Design the lower housing of a toy aircraft's battery, changed by hand, 100,000 a year. Datum: middle of its front lower edge; y aft, z up, mm. The bay is 28.6 wide and 12.1 high, and ends 92 back, 89 at its sides, in a sill with notches at x ±5, 2.7 wide and 2 deep. The owner grips it behind that. Inside lie a pouch cell, 25 x 52 x 8.5, from y 24 to 76, which may swell by 1 and has its leads forward at x -8, -3 and 11, z 8.6, and a board, 25 x 21 x 0.8, from y 1.2, underside at z 2.8. On the board, sockets 10 and 7.5 wide face forward at x -5.5 and 6.5, and a charger at (4.2, 12) gives off 1 W. A 1.1 thick lid closes it at z 10.7; its catch, 13 wide, 1.8 thick and flush on top, bends down by 2.2 at the tail. Three 1.4 x 6 screws from below hold the lid, at (-1.6, 8.3), through the board, and at (±10.4, 79.5). It must not enter upside down, and must guard the cell in crashes.

The bay leaves little height, so walls and floor are 1.0 mm, moulded in ABS. With the cell on the floor, 1.2 mm stays free under the lid for swelling.

Cross walls stand 0.35 mm off each end of the cell. The front one holds the cell in a nose-first crash and screens it from the charger. Its top is notched for the leads. Slots in the floor under the charger let the heat out.

Two runners, 1.5 mm deep, pass the notches in the sill. Inverted, the battery would be 11.8 + 1.5 = 13.3 mm high, too much for a bay of 12.1 mm.

The front corners and lower edge are chamfered by about 1.2 mm to find the bay. The tail stands 8 mm out, with three ribs below and at each side for the fingers. Its end wall is notched for the catch, and the notch limits how far the catch can bend.

The model, in CadQuery:

```python
"""Battery case, in the aircraft's coordinates: the brief's datum lies at (0, -21, 16.7)."""

import math
import cadquery as cq

RIB = 1.1
PACK_WIDTH, PACK_FRONT, PACK_TAIL, PACK_Z, PACK_WALL = 28, -21, (76, 79), (16.7, 27.4, 28.5), 1.0  # its last 8 mm stand out of the tail as a grip
PACK_LEAD_IN, GRIP_Y = 1.2, (71, 73, 75)
RUNNER_X, RUNNER_H = 5, 1.5  # two runners pass notches in the sill: upside down, the battery stops at the mouth
CELL, CELL_Y = (25, 52, 8.5), 29  # 852550, and 2 more for its protection circuit; it has 1.2 of room to swell
CELL_ENDS, CELL_LEADS_Z = (CELL_Y - CELL[1] / 2, CELL_Y + CELL[1] / 2), 25.3
LATCH_Y = (57.5, 79)
LATCH_WIDTH = 13
LATCH_THICK = 1.8
LATCH_SWING = 5.8
BAY = PACK_WIDTH / 2 + 0.3
PACK_BOARD, PACK_BOARD_Y, PACK_BOARD_Z = (25, 21, 0.8), -9.3, 19.5
PACK_PARTS_Z = PACK_BOARD_Z + PACK_BOARD[2]
CHARGER_AT = (4.2, 0.4)
PACK_VENTS = (2.6, 7.4, 9.8)
PACK_SCREWS, PACK_SEAT = [(-1.6, -12.7), (10.4, 58.5), (-10.4, 58.5)], 18.4  # from below; the first passes through the board, the others hold the latch's root
CONTACT_X, CONTACT, BLADE_PITCH, USB_X = -5.5, (10, 6, 4.4), 5, 6.5
POLES = (-BLADE_PITCH / 2, BLADE_PITCH / 2)  # plus, minus
CELL_PADS = [*((CONTACT_X + x, 6.3) for x in POLES), (11, 7.5)]
SMALL = (1.1, 1.6, 3, 3.1)
PILOT, CLEAR, BOSS, WELL = range(4)


def pin(at, z0, z1, d, draft=0.6):
    """A round boss or hole, d across at z0, that narrows toward z1."""
    height, base, axis = abs(z1 - z0), cq.Vector(*at, z0), cq.Vector(0, 0, math.copysign(1, z1 - z0))
    if not draft:
        return cq.Solid.makeCylinder(d / 2, height, base, axis)
    return cq.Solid.makeCone(d / 2, d / 2 - height * math.tan(math.radians(draft)), height, base, axis)


def slab(x0, x1, y0, y1, z0, z1, draft=0.6):
    """A rib, pad or pocket of that outline at z0, that narrows toward z1."""
    x0, x1 = sorted((x0, x1))
    lean = abs(z1 - z0) * math.tan(math.radians(draft))
    ring, top = (
        [(x0 + e, y0 + e, z), (x1 - e, y0 + e, z), (x1 - e, y1 - e, z), (x0 + e, y1 - e, z)]
        for e, z in ((0, z0), (lean, z1))
    )
    sides = [[ring[k - 1], ring[k], top[k], top[k - 1]] for k in range(4)]
    faces = [cq.Face.makeFromWires(cq.Wire.makePolygon([cq.Vector(*p) for p in f], close=True)) for f in (ring, top, *sides)]
    return cq.Solid.makeSolid(cq.Shell.makeShell(faces))


def bar(section, x0, x1):
    """That outline in y and z, drawn along x."""
    return cq.Workplane("YZ", origin=(x0, 0, 0)).polyline(section).close().extrude(x1 - x0)


def group(solids):
    return cq.Workplane("XY").newObject(solids)


def pack_outline(inset):
    x, front, corner = PACK_WIDTH / 2 - inset, PACK_FRONT + inset, PACK_LEAD_IN - 0.55 * inset
    return (
        cq.Workplane("XY", origin=(0, 0, PACK_Z[1]))
        .moveTo(x, PACK_TAIL[0] - inset)
        .lineTo(x, front + corner)
        .lineTo(x - corner, front)
        .lineTo(corner - x, front)
        .lineTo(-x, front + corner)
        .lineTo(-x, PACK_TAIL[0] - inset)
        .threePointArc((0, PACK_TAIL[1] - inset), (x, PACK_TAIL[0] - inset))
        .close()
    )


def pack_body(inset, z, draft=0.6):
    """The pack's outline, that narrows from the rim down to z."""
    depth = PACK_Z[1] - z
    rim = pack_outline(inset).val()
    foot = rim.offset2D(-depth * math.tan(math.radians(draft)), "intersection")[0]
    return cq.Workplane(obj=cq.Solid.makeLoft([rim, foot.translate(cq.Vector(0, 0, -depth))]))


def pack_vents(xs):
    """Slots under the charger."""
    return (
        cq.Workplane("XY", origin=(0, 0, PACK_Z[0]))
        .pushPoints([(x, PACK_BOARD_Y + CHARGER_AT[1] + 1.5) for x in xs])
        .slot2D(13, 1.3, 90)
        .extrude(PACK_WALL)
    )


PACK_PORTS = [(CONTACT_X, CONTACT[0] + 0.2, CONTACT[2]), (USB_X, 8, 2.7)]  # x, width, height
LATCH_TRAVEL = (LATCH_Y[1] - LATCH_Y[0]) * math.sin(math.radians(LATCH_SWING))


def case_notches():
    """For the contact block and the USB socket, and for the latch, whose travel it limits."""
    ports = [slab(x - w / 2, x + w / 2, PACK_FRONT - 1.5, PACK_FRONT + 1.5, PACK_PARTS_Z, PACK_Z[2], -0.6) for x, w, _ in PACK_PORTS]
    return ports + [slab(-LATCH_WIDTH / 2 - 0.5, LATCH_WIDTH / 2 + 0.5, PACK_TAIL[0], PACK_TAIL[1] + 1.5, PACK_Z[2] - LATCH_THICK - LATCH_TRAVEL, PACK_Z[2], -1)]


def case_wells():
    wells = [pin(p, PACK_SEAT, PACK_Z[0] - 1, SMALL[WELL], -1) for p in PACK_SCREWS]
    return wells + [pin(p, PACK_SEAT, PACK_BOARD_Z, SMALL[CLEAR], 0) for p in PACK_SCREWS]


bottom, floor, inner, (front, rear) = PACK_Z[0], PACK_Z[0] + PACK_WALL, PACK_WIDTH / 2 - 0.7, CELL_ENDS

case = pack_body(0, bottom).cut(pack_body(PACK_WALL, floor))
case = case.union(bar([(PACK_FRONT + 0.8, floor - 0.1), (PACK_FRONT + 2, floor - 0.1), (PACK_FRONT + 0.8, floor + 1.1)], 0.6 - inner, inner - 0.6))  # backs the lead-in
case = case.union(group([slab(s * (RUNNER_X - RIB / 2), s * (RUNNER_X + RIB / 2), PACK_FRONT + 0.5, GRIP_Y[0] - 2, bottom, bottom - RUNNER_H, 3) for s in (1, -1)]))
case = case.cut(bar([(PACK_FRONT, bottom - 2), (PACK_FRONT + PACK_LEAD_IN + 2, bottom - 2), (PACK_FRONT, bottom + PACK_LEAD_IN)], -BAY, BAY))
case = case.union(group([slab(s * 11.6, s * inner, y, y + 2, PACK_BOARD_Z, floor, -0.6) for s in (1, -1) for y in (PACK_FRONT + 3, front - 5)]))  # ledges for the board

# The cell lies between two walls; the front one takes it in a crash and screens it from the charger, and its leads pass in notches
case = case.union(group([
    slab(-inner, inner, front - 1.35, front - 0.35, PACK_Z[1] - 0.2, floor, -0.6),
    slab(-inner, inner, rear + 0.35, rear + 1.35, PACK_Z[2] - LATCH_THICK, floor, -0.6),
]))
case = case.cut(group([slab(x - w / 2, x + w / 2, front - 2, front, CELL_LEADS_Z - 1.1, PACK_Z[1], -1) for (x, _), w in zip(CELL_PADS, (2.2, 2.2, 1.2))]))
case = case.union(group([pin(p, PACK_BOARD_Z, floor, SMALL[WELL] + 2.1, -1) for p in PACK_SCREWS]))

# ribs for the fingers, below and at the sides
case = case.union(group([slab(-10, 10, y + 0.9, y + 2.1, bottom, bottom - 0.6, 20) for y in GRIP_Y]))
case = case.union(group([slab(s * (inner + 0.1), s * (PACK_WIDTH / 2 + 0.6), y - 0.6, y + 0.6, PACK_Z[1], bottom + 1.5, 0.6) for s in (1, -1) for y in GRIP_Y]))

case = case.cut(pack_vents(PACK_VENTS))
case = case.cut(group(case_wells() + case_notches()))

result = case
```
